On top of a robot car a servo turns an ultrasonic ranger 90° to each side. Design what joins the two.

Datum: the servo's axis, at the top face of its round horn.
- The horn is 21 mm across, with M2 holes 8 mm to the left and right of the axis. Its central screw has a 5 mm head on the top face and must be driven with your piece already fixed to the horn.
- The ranger faces forward, upright, on an adhesive pad 46 mm wide and 20 high, centred 12.5 mm above the datum. From the pad's back to the front of its two cans is 20 mm, and the cans span 42 mm.
- The whole head must sweep inside a radius of 45 mm.

Pushing the lead's plug on presses down with about 10 N, 9.3 mm ahead of the pad's back. The ranger weighs 9 g. Indoor use, 3,000 a year.

One bend joins a level horn to an upright ranger, so this is an angle of 1 mm 5052-H32, laser cut, folded, deburred and left bare.

The foot is 22 mm deep and covers the 21 mm horn. That puts the upright's front face 11 mm ahead of the axis. The cans' front corners then lie 31 mm forward and 21 sideways, a radius of 37 mm, inside the 45 allowed.

The upright is 54 mm wide and 26 high. Its bend ends 2 mm up and the pad begins at 2.5, so the pad sticks to flat metal. The free corners are rounded to 1 mm for fingers.

Two 2.4 mm holes take the M2 screws. A 7 mm hole between them lets the horn's screw head and a driver through. That row of holes is the weak section, with 42 mm of metal left: 10 N x 20.3 mm gives 29 MPa, far below yield.

The part in build123d (millimetres):

```python
"""Sensor bracket."""

from build123d import *

HORN_BOLTS = 16
BRACKET_W, BRACKET_H, BRACKET_FOOT, BRACKET_T, BRACKET_R, BRACKET_CORNER = 54, 26, 22, 1, 1, 1
BRACKET_HOLE, BRACKET_ACCESS = 2.4, 7


def folded(plane, points, thickness, radius):
    """The section of a bent sheet whose outer faces run through the points, turning left."""
    with BuildSketch(plane) as section:
        with BuildLine():
            FilletPolyline(*points, radius=radius + thickness)
            offset(amount=thickness, side=Side.LEFT)
        make_face()
    return section.sketch


def bracket_holes():
    with BuildSketch() as holes:
        Circle(BRACKET_ACCESS / 2)
        with GridLocations(HORN_BOLTS, 0, 2, 1):
            Circle(BRACKET_HOLE / 2)
    return holes.sketch


half = BRACKET_FOOT / 2
with BuildPart() as bracket:
    extrude(folded(Plane.YZ, [(-half, BRACKET_H), (-half, 0), (half, 0)], BRACKET_T, BRACKET_R), BRACKET_W / 2, both=True)
    fillet(bracket.edges().filter_by(Axis.Y).group_by(Axis.Z)[-1] + bracket.edges().filter_by(Axis.Z).group_by(Axis.Y)[-1], BRACKET_CORNER)
    extrude(bracket_holes(), BRACKET_T, mode=Mode.SUBTRACT)

result = bracket.part
```
